In an acid sampling box, a bottle is filled from a fixed upright tube and afterwards washed from outside with water jets. The hood covers the bottle's mouth during both. Heights are from the bottle's rim.
- Tube: 12.7 outside, ending at +10. The hood slides on it by hand and must stay where it is left.
- A guide plate round the tube has its underside at +50 and stops the raised hood.
- Bottle: neck 34 outside, mouth 30, neck straight down to -16. It lifts 6 mm out of its seat when taken away.
- Wash water must not enter; air driven out by filling must escape.
- Seal available: O-ring 12 x 2, FFKM.
- Hydrofluoric and hydrochloric acid, hydrogen peroxide; the sample must stay pure.
- Yearly need: 60.

The hood touches the sample's vapour and drips, so I turn it from PTFE bar. It is 46 in diameter and stands 24 above the rim, which leaves 26 mm of travel below the guide plate. Raised, its skirt clears the rim by 16 mm, enough for a bottle that lifts 6.

The skirt reaches 10 mm down the neck with a 38 mm bore, 2 mm clear all round. Water would have to climb that gap to get in. Three shallow pockets, 5 wide and 2 deep, cross the rim, so displaced air passes over it and leaves downward inside the skirt.

A room 24 wide and 13 high keeps the tube's end clear of the hood. Above it, a 13 mm bore slides on the tube, and a groove 16.2 in diameter, its floor 1.75 from the tube, squeezes the O-ring by 12%: enough friction to hold the hood, yet it moves by hand. An 8 mm bevel on the crown sheds the wash water.

CAD program (build123d, mm):

```python
"""Bottle hood."""

import math
from types import SimpleNamespace as Sizes
from build123d import *

G14, G38, G1 = (13.157, 1.337), (16.662, 1.337), (33.249, 2.309)  # ISO 228
PIPE_TAP_DRILLS = {G14: 11.8, G38: 15, G1: 30.5}
RUN_OUT = 2  # pitches of drilled hole under a thread, and of a turned thread's relief
POINT, POINTED_TO = 0.3, 25  # a drill's point over its diameter; larger drills are flat
GROOVE_W = 2.8
GROOVE_H = 1.55
SLIDING_GROOVE_H = 1.75  # rings that slide are squeezed by only 12%
HALF = Sizes(d=12.7, wall=1.6, bend=38, thread=G38, thread_l=10, nut=24, rise=30, grip=15, gap=50, push=17)
BOTTLE_NECK = 34
BOTTLE_MOUTH = 30
HOOD_D, HOOD_H, HOOD_SKIRT, HOOD_BORE, HOOD_ROOM, HOOD_SEAL = 46, 24, 10, 38, (24, 13), 18  # slid down the spout, it covers the bottle's mouth for filling and washing
GUIDE_HOLE = 13
CUT = Mode.SUBTRACT
HERE = ((0, 0),)
UP = (0, 0, 1)
DOWN = (0, 0, -1)


def rod(d, start, end, at=HERE, mode=Mode.ADD, plane=Plane.XY):
    """Round bosses or holes between two heights over a plane."""
    with BuildSketch(plane.offset(start)) as section:
        with Locations(*at):
            Circle(d / 2)
    extrude(section.sketch, end - start, dir=plane.z_dir, mode=mode)


def turned(*profile, mode=Mode.ADD):
    """A profile of (diameter, z) revolved about z."""
    with BuildSketch(Plane.XZ) as section:
        Polygon(*[(d / 2, z) for d, z in profile], align=None)
    revolve(section.sketch, Axis.Z, mode=mode)


def neck(root, past, start, end):
    """A square groove that is turned from one diameter to another."""
    turned((root, start), (past, start), (past, end), (root, end), mode=CUT)


def groove(d, z, depth=GROOVE_H, inside=False):
    """O-ring groove in a shaft, or in a bore; d is the diameter that the ring seals on."""
    neck(d + 2 * depth if inside else d - 2 * depth, d, z - GROOVE_W / 2, z + GROOVE_W / 2)


def minor(size):
    """The bored core of an inside thread."""
    return round(size[0] - size[1], 1)


def tap_drill(size):
    return PIPE_TAP_DRILLS.get(size, minor(size))


def holes(size, depth, mouths, out=UP, end="point", core=tap_drill):
    """Like holes of a diameter or a thread, with their mouths on a face that looks along out. They end in the drill's "point", "flat" or go "through"."""
    thread = size if isinstance(size, tuple) else None
    d = core(size) if thread else size
    run_out = math.ceil(RUN_OUT * thread[1]) if thread and end != "through" else 0
    return Sizes(d=d, depth=depth + run_out, thread=thread, thread_l=depth, mouths=mouths, out=out, end="flat" if d > POINTED_TO else end)


def drill(*patterns):
    for hole in patterns:
        for mouth in hole.mouths:
            face = Plane(mouth, z_dir=hole.out)
            rod(hole.d, -hole.depth, 0, mode=CUT, plane=face)
            if hole.thread:
                rod(hole.thread[0], -hole.thread_l, 0, mode=CUT, plane=face)
            if hole.end == "point":
                with Locations(face.offset(-hole.depth)):
                    Cone(0, hole.d / 2, POINT * hole.d, align=(Align.CENTER, Align.CENTER, Align.MAX), mode=CUT)


def level(z, places=HERE):
    return [(x, y, z) for x, y in places]


def polar(r, angle, at=(0, 0)):
    return at[0] + r * math.cos(math.radians(angle)), at[1] + r * math.sin(math.radians(angle))


def bolt_circle(d, count, start=45, at=(0, 0)):
    return [polar(d / 2, start + 360 * k / count, at) for k in range(count)]


HOOD_HOLES = [holes(d, HOOD_SKIRT + depth, level(-HOOD_SKIRT), DOWN, end) for d, depth, end in ((GUIDE_HOLE, HOOD_H, "through"), (*HOOD_ROOM, "flat"), (HOOD_BORE, 0, "flat"))]
HOOD_VENTS = holes(5, 2, level(0, bolt_circle((BOTTLE_NECK + BOTTLE_MOUTH) / 2, 3)), DOWN, "flat")  # the bottle's air leaves over its rim and down inside the skirt

with BuildPart() as hood:  # z = 0 comes down on the bottle's rim
    rod(HOOD_D, -HOOD_SKIRT, HOOD_H)
    chamfer(hood.edges().group_by(Axis.Z)[-1], 8)
    drill(*HOOD_HOLES, HOOD_VENTS)
    groove(HALF.d, HOOD_SEAL, SLIDING_GROOVE_H, inside=True)

result = hood.part
```
